- Top piece of a steered, sprung wheel mounting: it joins ball joint, steering rod, damper and upright.
- Datum: centre of the ball joint above it; x outboard, y fore and aft, z up.
- Ball joint: its M10 stud, 14 mm long, points down; shoulder at z = −20.
- Steering rod: M8 bolt at x = 45, seat 16 mm across at z = −26; ball centre at z = −17. The bolt's plain shank, 8 mm thick, reaches 2 mm below the seat.
- Damper: eye 19 mm wide, 18 mm across, on an 8 mm pin along y at x = −2, z = −51. The pin's grip is 34 mm.
- Rubber buffer: M4 stud at x = 31, seat facing down at z = −38.
- Upright: plate 46 mm wide, outboard face at x = −24, top at z = −30, bolted from its inboard side; the screws reach 11.5 mm into this piece.
- The wheel carrier rises to z = −52 beyond x = 16.
- Loads: 1 kN between ball and damper; 3.3 kN along y from the rod if a wheel jams.
- 400 a year.

Five neighbours meet here at set places, so I mill one block of 6061-T6, 46 mm wide and 44 mm high with the ball joint's boss.

The damper's eye sits in a slot 19.2 mm wide, open below and outboard. Recesses in both flanks bring the pin's grip to 34 mm. A 12 mm wall behind the slot takes the lower pair of the upright's four M6 screws, and two 4 mm dowels locate the joint. Above the slot, 10 mm of roof and a 10 mm boss give the ball's stud its full thread.

The steering arm is 8 mm thick and tapers toward the rod. The rod's boss is bored 8 mm wide and 2.5 mm deep for the bolt's plain shank, and tapped M8 below that. The arm's underside slopes up steeply, clear of the rising carrier. A jam twists the arm with 3.3 kN × 17 mm = 56 N m. Beside the rod's boss, where it is 28 mm wide, that makes about 115 MPa of shear. The rod's push itself adds 1.5 × 3.3 kN / (28 mm × 8 mm) = 22 MPa on the upper face, about 137 in all; the alloy yields near 160. The buffer's 4 mm hole close by raises the stress locally, so a jam test must prove the arm.

The model, in build123d:

```python
"""Head. Steering arm, seat of the upper ball's stud and fork for the damper; z = 0 is its top without the bosses, 30 below the ball's centre.
HEAD_Z, ROD_Z, PIN_SEAT_Z and the z of TOP_EYE are heights from the floor."""

from build123d import *

CORNER_W = 46
HEAD_Z = 323
HEAD_H = 34
HEAD_BACK = 24
STEER_ARM, STEER_ARM_T, HEAD_BOSS_D, HEAD_BOSS_H, PIN_BOSS_D = 45, 8, 22, 10, 16
HEAD_TIP, HEAD_DEPTH = STEER_ARM + 10, 14  # thread depth
BLEND_R = 3  # at the foot of each boss
BUFFER_X = 31
HEAD_SCREWS = [(-15.5, -7), (15.5, -7), (-6.5, -26), (6.5, -26)]  # (y, z) from the head's top
HEAD_DOWELS = [(-17.5, -22), (17.5, -22)]
DOWEL_PRESS = 3.98
DOWEL_DEPTH = 5
PIVOT_D = 8
LEAD_IN = 0.4
TOP_EYE = Vector(-2, 0, 302)
EYE_SLOT = 19.2
EYE_GRIP = 34
EYE_RECESS_D = 17
SLOT_WALL = 12
SLOT_ROOF = 10
ROD_Z = 336
ROD_BALL_W = 12
ROD_SPACER_H = 3
PIN_SEAT_Z = ROD_Z - ROD_BALL_W / 2 - ROD_SPACER_H
ARM_BOSS_H = PIN_SEAT_Z - HEAD_Z
PITCH = {3: 0.5, 4: 0.7, 5: 0.8, 6: 1, 8: 1.25, 10: 1.5, 12: 1.75}
UP = (Align.CENTER, Align.CENTER, Align.MIN)


def facing(point, way):
    """A place at point whose z looks along way."""
    return Location(Plane(point, z_dir=way))


def holes(points, way, d, depth):
    """Cuts flat-bottomed holes that start at points and run along way."""
    with Locations(*[facing(p, way) for p in points]):
        Cylinder(d / 2, depth, align=UP, mode=Mode.SUBTRACT)


def tapped(points, way, d, depth):
    """Threads, with the core drilled two pitches deeper; the lower pair runs out into the slot."""
    holes(points, way, d, depth)
    holes(points, way, d - PITCH[d], depth + 2 * PITCH[d])


def dowel_holes(points, way, depth):
    holes(points, way, DOWEL_PRESS, depth)
    holes(points, way, DOWEL_PRESS - 0.18, depth + 1)
    lead_ins(points, way, DOWEL_PRESS)


def lead_ins(points, way, d):
    with Locations(*[facing(p, way) for p in points]):
        Cone(d / 2 + LEAD_IN, d / 2, LEAD_IN, align=UP, mode=Mode.SUBTRACT)


def rods(points, d, z0, z1, mode=Mode.ADD):
    """Upright cylinders at (x, y) points."""
    with Locations(*[(x, y, z0) for x, y in points]):
        Cylinder(d / 2, z1 - z0, align=UP, mode=mode)


def barrel(d, z0, z1, mode=Mode.ADD):
    rods([(0, 0)], d, z0, z1, mode)


def bosses(points, d, z0, z1):
    """Round bosses that blend into the face they stand on."""
    r = d / 2
    with BuildSketch(Plane.XZ) as s:
        with BuildLine():
            Polyline((r + BLEND_R, z0), (0, z0), (0, z1), (r, z1), (r, z0 + BLEND_R))
            RadiusArc((r, z0 + BLEND_R), (r + BLEND_R, z0), -BLEND_R)
        make_face()
    for x, y in points:
        revolve(Pos(x, y) * s.sketch, Axis((x, y, 0), (0, 0, 1)))


tip, half = HEAD_TIP, CORNER_W / 2
eye_z = TOP_EYE.Z - HEAD_Z
with BuildPart() as p:
    with BuildSketch() as plan:
        Polygon((-HEAD_BACK, -half), (11, -half), (tip, -7.5), (tip, 7.5), (11, half), (-HEAD_BACK, half), align=None)
        fillet(plan.vertices().group_by(Axis.X)[-1], 8)
    extrude(amount=-HEAD_H)
    with BuildSketch(Plane.XZ) as side:
        Polygon((-HEAD_BACK, 0), (-HEAD_BACK, -HEAD_H), (5, -HEAD_H), (17, -STEER_ARM_T), (tip, -STEER_ARM_T), (tip, 0), align=None)
        fillet(side.vertices().sort_by_distance((5, -HEAD_H, 0))[0], 14)
        fillet(side.vertices().sort_by_distance((17, -STEER_ARM_T, 0))[0], 9)
    extrude(amount=half, both=True, mode=Mode.INTERSECT)
    bosses([(0, 0)], HEAD_BOSS_D, 0, HEAD_BOSS_H)
    bosses([(STEER_ARM, 0)], PIN_BOSS_D, 0, ARM_BOSS_H)
    extrude(plan.sketch, HEAD_H, both=True, mode=Mode.INTERSECT)
    with BuildSketch(Plane.XY.offset(-SLOT_ROOF)):
        with Locations((SLOT_WALL - HEAD_BACK, 0)):
            RectangleRounded(tip, EYE_SLOT, 4.5, align=(Align.MIN, Align.CENTER))
    extrude(amount=-HEAD_H, mode=Mode.SUBTRACT)
    barrel(10, -SLOT_ROOF, HEAD_BOSS_H, Mode.SUBTRACT)
    rods([(STEER_ARM, 0)], 8, -STEER_ARM_T, HEAD_BOSS_H, Mode.SUBTRACT)
    lead_ins([(STEER_ARM, 0, ARM_BOSS_H)], (0, 0, -1), 8)
    rods([(BUFFER_X, 0)], 4, -STEER_ARM_T, 0, Mode.SUBTRACT)
    holes([(TOP_EYE.X, -half, eye_z)], (0, 1, 0), PIVOT_D, CORNER_W)
    for j in (-1, 1):
        holes([(TOP_EYE.X, j * half, eye_z)], (0, -j, 0), EYE_RECESS_D, half - EYE_GRIP / 2)
        lead_ins([(TOP_EYE.X, j * EYE_GRIP / 2, eye_z)], (0, -j, 0), PIVOT_D)
    tapped([(-HEAD_BACK, y, z) for y, z in HEAD_SCREWS], (1, 0, 0), 6, HEAD_DEPTH)
    dowel_holes([(-HEAD_BACK, y, z) for y, z in HEAD_DOWELS], (1, 0, 0), DOWEL_DEPTH)

result = p.part
```
